Inside a talking desk device, sound from the front grille reaches the microphone through a port of 2.4 x 2 mm, and the device's own speaker must not leak in on the way. The microphone's board, with a 0.5 mm sound hole on the port's centre, lies 0.8 behind the port's face, and a dust mesh 0.1 thick is already stuck over the port. Measured from the port's centre, the flat face round it ends 2.35 above, at a small chamfer, and 2.9 below, and a round screw boss has its edge 3.9 to one side; we need 300 seals a year.

With the mesh in place, 0.7 of gap is left to seal. Adhesive foam 1 thick fills it at 30% squeeze, which takes up the scatter of printed and bought parts without pushing hard on a small board.

The opening repeats the port, 2.4 x 2, so the sound's path does not narrow before the board's hole. A web of 1.5 all round makes the piece 5.4 x 5, and its edge stays 1.2 clear of the screw boss. At the top it runs 0.15 over the chamfer, which leaves 1.35 of web to seal there.

The shape is a plain frame, laser-cut from sheet.

CAD program (CadQuery, mm):

```python
"""Microphone gasket."""

import cadquery as cq

DUCT_W = 2
DUCT_PORT_L = 2.4
MIC_GASKET_T = 1
MIC_GASKET_WEB = 1.5
FOAM_R = 0.5


def foam(size, thickness, opening, opening_r=FOAM_R):
    pad = cq.Workplane("XY").rect(*size).extrude(thickness).edges("|Z").fillet(FOAM_R)
    hole = cq.Workplane("XY").rect(*opening).extrude(thickness).edges("|Z").fillet(opening_r)
    return pad.cut(hole)


MIC_GASKET = (DUCT_PORT_L + 2 * MIC_GASKET_WEB, DUCT_W + 2 * MIC_GASKET_WEB)

result = foam(size=MIC_GASKET, thickness=MIC_GASKET_T, opening=(DUCT_PORT_L, DUCT_W))
```
